Output half of a servo motor's two-piece shaft. z is measured from the motor's mounting face, negative toward the machine; sizes in mm.
- Pulley: plain end 48 k6 × 110, shoulder at z −7, M16 centre hole to DIN 332. Belt pull 6,000 N at mid-length; torque 420 N m at peak, reversing.
- Rubber seal lip: on 65, between z −3 and 7, at 1,500 rpm.
- Ball bearing: bore 65, z 19 to 42, with a circlip ahead of it. The far bearing, on the rotor shaft at z 391.5, carries 1,540 N.
- Brake hub: bore 72, z 58 to 106, key 20 × 12 × 45 on top, circlip ahead; 140 N m.
- Bearing and hub are both fitted from the pulley end.
- Rotor shaft: 75 outside, face at z 112, socket 50 × 68; a 10 mm pin crosses both vertically at z 144.
- Yearly need: 400.

Diameters grow from the tip inward: 48, 65, 72, then an 80 mm collar. Bearing and brake hub can so slide on from the pulley end, and each meets a shoulder of its own.

C45 bar is turned from both ends, hardened under the seal's lip and ground on the seats. With peak torque, the nominal stress is about 46 MPa at two places: the 48 mm shoulder, bent by 6,000 × 55 N mm, and the stub's root, bent by 1,540 × 280 N mm. That is low for C45 even with the notch effect of their fillets.

The inner end is a stub of 50.06 × 66 mm, shrunk into the rotor shaft. Its 0.06 mm of interference presses with about 69 MPa; at a friction of 0.12 that carries some 2,000 N m. The cross pin is a second lock. The hub's seat is 0.04 mm over size, and its keyway 7.5 mm deep.

The part in CadQuery (millimetres):

```python
"""Drive shaft."""

import math
import cadquery as cq

PITCH = {3: 0.5, 4: 0.7, 5: 0.8, 6: 1, 8: 1.25, 10: 1.5, 12: 1.75, 16: 2}
TAP_DRILL = {3: 2.5, 4: 3.3, 5: 4.2, 6: 5, 8: 6.8, 10: 8.5, 12: 10.2, 16: 14}
DRILL_POINT = 140
FRONT_BEARING, FRONT_BEARING_AT = (65, 120, 23), 19
FRONT_BEARING_END = FRONT_BEARING_AT + FRONT_BEARING[2]
BRAKE_HUB_L = 48
BRAKE_HUB_AT = 58
BRAKE_SEAT_D = 72
BRAKE_SHRINK = 0.04
SHAFT_END_D, SHAFT_END_L, SHAFT_SHOULDER = 48, 110, -7
SHAFT_TIP = SHAFT_SHOULDER - SHAFT_END_L
CENTRE_THREAD, CENTRE_MOUTH_D = 36, 22
COLLAR_D, COLLAR_W = 80, 6
COLLAR_AT = BRAKE_HUB_AT + BRAKE_HUB_L
ROTOR_SHAFT_AT = COLLAR_AT + COLLAR_W
STUB_D, STUB_L, STUB_ROOT_R = 50, 66, 2
SHAFT_PIN, SHAFT_PIN_AT = (10, 70, 2), 144  # ISO 8752: diameter, length, wall
BEARING_FIT = 0.01
PRESS_FIT = 0.06
KEY_W = 20
KEY_H = 12
KEY_SINK = 7.5
BRAKE_KEY_L = 45
CIRCLIPS = {65: (62, 2.5, 2.65, 7.8), 72: (69, 2.5, 2.65, 8.2), 40: (37.5, 1.75, 1.85, 6)}  # DIN 471: groove, ring, groove's width, lug


def outline(points):
    """A closed outline. A third number rounds that corner, or chamfers it if it is negative."""
    corners = [point[:2] for point in points]
    sketch = cq.Sketch().polygon([*corners, corners[0]])
    for point in points:
        if len(point) > 2:
            sketch.reset().vertices(cq.selectors.NearestToPointSelector((point[0], point[1], 0)))
            sketch.fillet(point[2]) if point[2] > 0 else sketch.chamfer(-point[2])
    return sketch.reset()


def turned(points):
    """A solid of revolution about Z from (radius, z) points."""
    return cq.Workplane("XZ").placeSketch(outline(points)).revolve(360, (0, 0, 0), (0, 1, 0))


def drill_tip(d):
    return d / 2 / math.tan(math.radians(DRILL_POINT / 2))


def drilled_depth(size, thread):
    return thread + 3 * PITCH[size]


def circlip_groove(size, d, start):
    root, _, width, _ = CIRCLIPS[size]
    return [(d / 2, start), (root / 2, start), (root / 2, start + width), (d / 2, start + width)]


FRONT_SEAT_D = FRONT_BEARING[0] + BEARING_FIT
HUB_SEAT_D = BRAKE_SEAT_D + BRAKE_SHRINK
STUB_END = ROTOR_SHAFT_AT + STUB_L
BRAKE_KEY_AT = BRAKE_HUB_AT + BRAKE_HUB_L / 2
CENTRE_D, CENTRE_DEPTH = 8, 4 / math.tan(math.radians(30))


def drive_shaft_profile():
    """From the tip to the stub's end."""
    end, seat, hub, stub = SHAFT_END_D / 2, FRONT_SEAT_D / 2, HUB_SEAT_D / 2, (STUB_D + PRESS_FIT) / 2
    return [
        (0, SHAFT_TIP),
        (end, SHAFT_TIP, -2),
        (end, SHAFT_SHOULDER, 1.6),
        (seat, SHAFT_SHOULDER, -1.5),
        *circlip_groove(65, 2 * seat, FRONT_BEARING_AT - CIRCLIPS[65][2]),
        (seat, FRONT_BEARING_END, 0.8),
        (hub, FRONT_BEARING_END, -0.5),
        *circlip_groove(72, 2 * hub, BRAKE_HUB_AT - CIRCLIPS[72][2]),
        (hub, COLLAR_AT, 0.8),
        (COLLAR_D / 2, COLLAR_AT, -0.5),
        (COLLAR_D / 2, ROTOR_SHAFT_AT, -0.5),
        (stub, ROTOR_SHAFT_AT, STUB_ROOT_R),
        (stub, STUB_END, -1.5),
        (0, STUB_END),
    ]


def threaded_centre(size, thread):
    """A tapped centre hole from the shaft's tip upward, with a 60 degree mouth."""
    core, depth = TAP_DRILL[size], drilled_depth(size, thread)
    mouth_depth = (CENTRE_MOUTH_D - size) / 2 / math.tan(math.radians(30))
    return turned([
        (0, SHAFT_TIP),
        (CENTRE_MOUTH_D / 2, SHAFT_TIP),
        (size / 2, SHAFT_TIP + mouth_depth),
        (size / 2, SHAFT_TIP + thread),
        (core / 2, SHAFT_TIP + thread),
        (core / 2, SHAFT_TIP + depth),
        (0, SHAFT_TIP + depth + drill_tip(core)),
    ])


stub_centre = turned([(0, STUB_END - CENTRE_DEPTH), (CENTRE_D / 2, STUB_END), (0, STUB_END)])

keyway = (
    cq.Workplane("ZX")
    .workplane(offset=BRAKE_SEAT_D / 2 - KEY_SINK)
    .center(BRAKE_KEY_AT, 0)
    .slot2D(BRAKE_KEY_L, KEY_W)
    .extrude(KEY_H)
)

pin_hole = (
    cq.Workplane("XZ")
    .center(0, SHAFT_PIN_AT)
    .circle(SHAFT_PIN[0] / 2)
    .extrude(STUB_D, both=True)
)

result = (
    turned(drive_shaft_profile())
    .cut(threaded_centre(16, CENTRE_THREAD))
    .cut(stub_centre)
    .cut(keyway)
    .cut(pin_hole)
)
```
